- One sheet of the core that carries a servo motor's magnets.
- Datum: shaft axis.
- Shaft seat: 25.04 mm, knurled; the core is pressed on and passes 10.5 Nm.
- Eight magnets round the core: flat base 16 wide, 3.2 thick in the middle, outer face at radius 25.2. They need a stop sideways while they are glued.
- A band encloses them at radius 25.2.
- The core has three packs, each 20 mm long and turned 5° against the one before.
- Two straight 3 mm pins, opposite each other at radius 17.5, reach into all three packs and fix that turn.
- Up to 9000 rpm.
- 2,400,000 a year; one die is wanted for all packs.

One sheet has to fit three angular positions while the pins stay straight. Holes only 5° apart would lie 1.5 mm from each other and run together. The magnets repeat every 45°, so I turn each pack by 50° instead: the magnets see 5°, and the holes stand well apart. That makes three pairs of 3 mm holes.

- The sheet is an octagon, 22 mm from axis to flat, which puts the magnets' outer faces at 25.2.
- A nose 1.8 mm wide at each corner leaves about 0.13 mm beside each magnet. It ends at radius 24.6, so it never touches the band.
- The bore is 25.0 mm, 0.04 under the shaft's seat.
- At least 3 mm of steel stays inside and outside the pin holes.

The material is 0.5 mm M400-50A strip with bonding varnish. A progressive die pierces the bore and pin holes, then blanks the outline. 40 sheets make a pack.

The part in OpenSCAD (millimetres):

```openscad
// Rotor lamination. Eight flats for the magnets, with a nose between each two, and a pair of index holes for each of the three packs.

$fn = 96;

SHEET = 0.5;                    // with its varnish; each stack is made up to its length within half a sheet
POLES = 8;
ROWS = 3;
STAGGER = 5;
ROW_TURN = 360 / POLES + STAGGER; // each pack is turned on by a pole and the stagger, to its own pair of index holes
INDEX_R = 17.5;
INDEX_D = 3;
CORE_FLAT = 22;
CORE_BORE = 25;
NOSE_R = 24.6;
NOSE_L = 4;
NOSE_W = 1.8;
NOSE_CORNER = 0.5;

module nose() {
    translate([NOSE_R - NOSE_L, -NOSE_W / 2])
        offset(r = NOSE_CORNER) offset(delta = -NOSE_CORNER)
            square([NOSE_L, NOSE_W]);
}

module index_holes() {
    for (row = [0 : ROWS - 1], side = [0, 180])
        rotate(side - row * ROW_TURN)
            translate([INDEX_R, 0])
                circle(d = INDEX_D);
}

linear_extrude(height = SHEET)
    difference() {
        union() {
            rotate(180 / POLES)
                circle(r = CORE_FLAT / cos(180 / POLES), $fn = POLES);
            for (i = [0 : POLES - 1])
                rotate((i + 0.5) * 360 / POLES)
                    nose();
        }
        circle(d = CORE_BORE);
        index_holes();
    }
```
